- A finger presses this key to start a blood test, while the same hand holds the tube. Travel at most 3 mm wherever it is pressed; it survives 50 N.
- Datum: the return spring's axis at the lever's front face; x right, y back, z up.
- Steel lever behind it, turning on an upright axis at x -153. Holes: 2.9 mm at (-17, -24), (-17, 24), (17, 24); 8 mm at (0, 0) and (17, -22).
- Spring: 5.2 inside, 6 outside, 11 long at rest, against a fixed bracket at y 8.5. The bracket may take the stop.
- Microswitch plunger at (17, -22): free at y 10.1, to be pushed to y 11 at the end of travel.
- Fixed steel sheet between lever and bracket, y 7 to 8.5, with 8 mm holes in line with the lever's 8 mm ones.
- Cover opening: 52.5 wide, z -62 to 62, lower end round; its face at y -7.
- Wiped with disinfectant. 2,000 a year.

One moulding does four jobs: finger surface, spring guide, stop and switch finger. At 2,000 a year that pays for a mould and saves assembly. PC is tough enough for a hard push.

- **Outline:** 50 x 122 mm, over 1 mm clear of the opening all round. Its side edges stand 3 mm proud of the cover and are still proud when pressed.
- **Stop:** a post inside the spring ends 2.4 mm short of the bracket. The far edge, 178 mm from the pivot, then moves 2.4 x 178/153 = 2.8 mm. A 50 N push there puts 58 N on the post's 3.6 mm tip: 58/10.2 = 5.7 MPa.
- **Switch finger:** it moves 2.7 mm, and reaches y 11 as the post stops.
- **Screws:** three bosses take tapping screws through the lever; the switch finger has the fourth corner.

The wall is 2.5 mm and follows the 4 mm hollow in the face, so it cools evenly, except at the post. There a pad makes the wall 3.5 mm thick and the post is 4 mm solid, so the hollow may show a sink mark. Before the mould is cut, give the post a 2 mm core hole, 9.6 mm deep from its tip, and in place of the pad run the post down to the wall and seat the spring on four ribs round it, 1.2 mm thick and 1 mm high; the tip then carries 58/7.0 = 8.3 MPa. Sides have 2° of draft.

The part in CadQuery (millimetres):

```python
"""Aspirate key. The brief's datum lies at x 83, y -5, z 100 here; the axes point the same ways."""

import math
import cadquery as cq


def tan(degrees):
    return math.tan(math.radians(degrees))


T = 1.5
FRAME_Y = 2
SHELL = 3
DRAFT = 2
RIM_Y = -8
KEY_X = 83
KEY_R = 25
KEY_Z = 64
KEY_TOP = 161
KEY_FACE = -15
KEY_PIVOT = (-70, -12)
KEY_SWING = 0.9
KEY_BACK = RIM_Y + SHELL
SPRING_Z = 100
SPRING_Y = -7.5
SWITCH_X = 100
SWITCH_Y = 14
SWITCH_Z = 78
LEVER_SCREWS = [(KEY_X + x, z) for x, z in ((-17, 76), (-17, 124), (17, 124))]


def cone(d0, d1, y0, y1, places):
    """Cones along y at places (x, z)."""
    return cq.Workplane("XZ").newObject([
        cq.Solid.makeCone(d0 / 2, d1 / 2, y1 - y0, cq.Vector(x, y0, z), cq.Vector(0, 1, 0))
        for x, z in places
    ])


def u_shape(y, r, top, corner=0):
    """A wire square to y, round at the bottom; top is the height above KEY_Z."""
    shape = (
        cq.Workplane("XZ", origin=(KEY_X, y, KEY_Z))
        .moveTo(-r, top - corner)
        .lineTo(-r, -0.5)
        .tangentArcPoint((-0.5, -r), relative=False)
        .lineTo(0.5, -r)
        .tangentArcPoint((r, -0.5), relative=False)
        .lineTo(r, top - corner)
    )
    if corner:
        shape = (
            shape.tangentArcPoint((r - corner, top), relative=False)
            .lineTo(corner - r, top)
            .tangentArcPoint((-r, top - corner), relative=False)
        )
    else:
        shape = shape.lineTo(-r, top)
    return shape.close().val()


def key_body(wall):
    def section(y):
        lean = (KEY_BACK - y) * tan(DRAFT) + wall
        return u_shape(y, KEY_R - lean, KEY_TOP - lean - KEY_Z, 0.6 * wall)

    body = cq.Workplane(obj=cq.Solid.makeLoft([section(KEY_BACK + wall), section(KEY_FACE + wall)], True))
    if not wall:
        body = body.faces("<Y").edges().fillet(1.5)

    # the trough in the face
    r = 47 + wall
    trough = (
        cq.Workplane("XZ", origin=(KEY_X, KEY_FACE - 43, KEY_Z))
        .moveTo(0, -r)
        .threePointArc((r * math.sqrt(0.5), -r * math.sqrt(0.5)), (r, 0))
        .lineTo(r, KEY_TOP)
        .lineTo(0, KEY_TOP)
        .close()
        .revolve()
    )
    body = body.cut(trough)

    if wall:
        # rounds all edges at the front, but not the smooth seam across the trough at KEY_Z
        body = (
            body.edges()
            .filter(lambda e: e.BoundingBox().ymax < KEY_BACK and abs(e.Center().z - KEY_Z) > 1)
            .fillet(wall / 2)
        )
    return body


def key_travel(x):
    return (x - KEY_PIVOT[0]) * tan(KEY_SWING)


key = key_body(0).cut(key_body(2.5))

# The finger for the switch
finger_end = SWITCH_Y - 8 - key_travel(SWITCH_X)
finger = (
    cq.Workplane("XZ", origin=(SWITCH_X, KEY_FACE + 2, SWITCH_Z))
    .rect(1.8 + 0.3, 4 + 0.3)
    .workplane(offset=KEY_FACE + 2 - finger_end)
    .rect(1.8, 4)
    .loft(ruled=True)
)
key = key.union(finger)

seat = (
    cq.Workplane("XZ", origin=(KEY_X, SPRING_Y, SPRING_Z))
    .circle(8 / 2)
    .extrude(SPRING_Y - (KEY_FACE + 5.5))
)
key = key.union(seat)
# guides the spring and ends the stroke
key = key.union(cone(4, 3.6, SPRING_Y, FRAME_Y + T - key_travel(KEY_X), [(KEY_X, SPRING_Z)]))

key = key.union(cone(5.2, 5, KEY_BACK - 7.6, KEY_BACK, LEVER_SCREWS))
key = key.cut(cone(2, 2.15, KEY_BACK - 7, KEY_BACK, LEVER_SCREWS))

result = key
```
